- Job: raises the low left fence of a mitre saw so that tall work is backed to at least 50 mm, and moves aside for bevel cuts.
- Datum: table surface z = 0, fence's work face y = 0, blade centre x = 0; left is negative.
- The fence below it ends at x = -252. Its top is at z = 30 and its back face 25.2 mm behind the work face. A web behind it reaches z = 13. A bow joins the fence's halves behind the blade: its outer radius is 58 mm about x = 0, y = 0, and it reaches z = 23.
- Two screws stand in that back face at z = 23.5: an M6 wing screw at x = -235, and a 7 mm shoulder screw with a 3.1 mm long shoulder at x = -152.
- It must slide at least 80 mm to the left and be locked by hand.
- The blade's plane turns 47 degrees each way about x = 0, y = 0. Keep 8 mm from it at the work face and 15 mm at the rear edge.
- Load: 150 N of hand pressure at the top edge, over 50 mm of work.
- 4,000 a year.

The strip needs one constant section along its length, so I extrude it in 6063-T6 aluminium, saw it, mill the slot and anodise it. A 4 mm face carries the work up to z = 58. A 3 mm floor rests on the fence's top, and a 2.8 mm lip hangs behind it to z = 14, just above the web.

At the foot of the face, 150 N acting 25 mm up over a 50 mm length gives 3,750 / 133 = 28 MPa, which is low for this alloy.

One slot in the lip serves both screws. It is 7.4 mm wide, so the 7 mm shoulder guides it with 0.2 mm a side, and 167 mm between its end centres: the screws' 83 mm spacing plus 84 mm for the travel. The lip is 0.3 mm thinner than the shoulder is long, so it slides freely until the wing screw is tightened.

The blade end is cut 58 degrees off square. At 47 degrees of mitre it stands 9 mm from the blade's plane at the face and 19 mm at the back. The lip's end passes the fence's bow by 1 mm.

The part in FreeCAD (millimetres):

```python
"""Fence strip, in its place on the saw: x and y from the brief's datum, but the table surface is at z = 100."""

from math import radians, tan

import FreeCAD as App
import Part
from FreeCAD import Vector

FENCE_L = -252
FENCE_LOW = 130
FENCE_HIGH = 158
FENCE_BACK = 25.2
STRIP_SCREWS, STRIP_Z, STRIP_T, STRIP_SLIDE, STRIP_END, STRIP_MITRE = (-235, -152), 123.5, 2.8, 85, -13, 58
STRIP_SLOT = 7.4, STRIP_SCREWS[0] + 0.7, STRIP_SCREWS[1] + STRIP_SLIDE - 0.2  # width, from, to
STRIP_SECTION = [(0, FENCE_LOW), (FENCE_BACK, FENCE_LOW), (FENCE_BACK, 114), (FENCE_BACK + STRIP_T, 114), (FENCE_BACK + STRIP_T, FENCE_LOW + 3), (4, FENCE_LOW + 3), (4, FENCE_HIGH), (0, FENCE_HIGH)]

section = [Vector(FENCE_L, y, z) for y, z in STRIP_SECTION]
strip = Part.Face(Part.makePolygon(section + section[:1])).extrude(Vector(STRIP_END - FENCE_L, 0, 0))

# The mitred end, cut well past the strip on both sides
front = FENCE_BACK + STRIP_T
run = front * tan(radians(STRIP_MITRE))
corners = [
    Vector(STRIP_END + run, -front, 0),
    Vector(STRIP_END + run, 2 * front, 0),
    Vector(STRIP_END - 2 * run, 2 * front, 0),
]
mitre = Part.Face(Part.makePolygon(corners + corners[:1])).extrude(Vector(0, 0, 2 * FENCE_HIGH))

width, start, end = STRIP_SLOT
r = width / 2
a = Vector(start, front, STRIP_Z - r)
b = Vector(end, front, STRIP_Z - r)
c = Vector(end, front, STRIP_Z + r)
d = Vector(start, front, STRIP_Z + r)
outline = Part.Wire([
    Part.LineSegment(a, b).toShape(),
    Part.Arc(b, Vector(end + r, front, STRIP_Z), c).toShape(),
    Part.LineSegment(c, d).toShape(),
    Part.Arc(d, Vector(start - r, front, STRIP_Z), a).toShape(),
])
slot = Part.Face(outline).extrude(Vector(0, -STRIP_T, 0))

result = strip.cut(mitre).cut(slot)  # it slides out of the way of bevel cuts
Part.show(result)
```
